Each end of a robot's shock absorbers has an eye, 9.8 mm wide with a 13 mm bore, that must swing freely in the middle of a painted fork whose 5 mm plates are 36 mm apart, while an M8 bolt is pulled tight through the plates. This part goes through the eye, and a collar of 16 mm outside and 12 mm bore is pressed on it from the other side, so that the pair comes to the fork as one unit. The hardest shock pushes with 4 kN at its stop, everything gets wet and muddy, and 1,200 are needed a year.

If the bolt clamped the plates with nothing between them, the fork would bend and the eye would drift sideways. This sleeve takes the clamping and is also the eye's journal.

At 1,200 a year it is a bar job: turned and drilled in free-cutting 11SMnPb30, then zinc plated.

- It is 35.7 mm long, 0.3 mm less than the fork, so it slips in past the paint.
- A 16 mm head on one side keeps the eye in the middle.
- The journal is 12.94 mm across and 10.6 mm long, which gives the eye 0.8 mm of side play. At 4 kN it bears 32 MPa.
- The far end is 0.03 mm over 12 mm, a press fit for the collar.
- The bore is 8.2 mm, close to the bolt. Even if bolt and collar carried nothing, 4 kN would bend the sleeve at about 190 MPa.
- A 0.8 mm chamfer on the head leads it into the fork.

The model, in FreeCAD:

```python
"""Eye spacer."""

import FreeCAD as App
import Part
from FreeCAD import Vector

FORK = 36  # between twin plates
EYE_W = 9.8
EYE_BORE = 13
EYE_PLAY = 0.8
SPACER_D, SPACER_BORE, SPACER_L, SPACER_SEAT, SPACER_PRESS, SPACER_LEAD = 16, 8.2, FORK - 0.3, 12, 0.03, 0.8
SPACER_WAIST = (EYE_W + EYE_PLAY) / 2


def make_eye_spacer():
    half = SPACER_L / 2
    edge = 0.3
    outer = SPACER_D / 2
    waist = (EYE_BORE - 0.06) / 2
    seat = (SPACER_SEAT + SPACER_PRESS) / 2
    bore = SPACER_BORE / 2
    points = [
        (bore + edge, -half),
        (outer - SPACER_LEAD, -half),
        (outer, -half + SPACER_LEAD),
        (outer, -SPACER_WAIST - edge),
        (outer - edge, -SPACER_WAIST),
        (waist, -SPACER_WAIST),
        (waist, SPACER_WAIST),
        (seat, SPACER_WAIST),
        (seat, half - edge),
        (seat - edge, half),
        (bore + edge, half),
        (bore, half - edge),
        (bore, -half + edge),
    ]
    section = Part.Face(Part.makePolygon([Vector(x, 0, z) for x, z in points + points[:1]]))
    return section.revolve(Vector(0, 0, 0), Vector(0, 0, 1), 360)


result = make_eye_spacer()
Part.show(result)
```
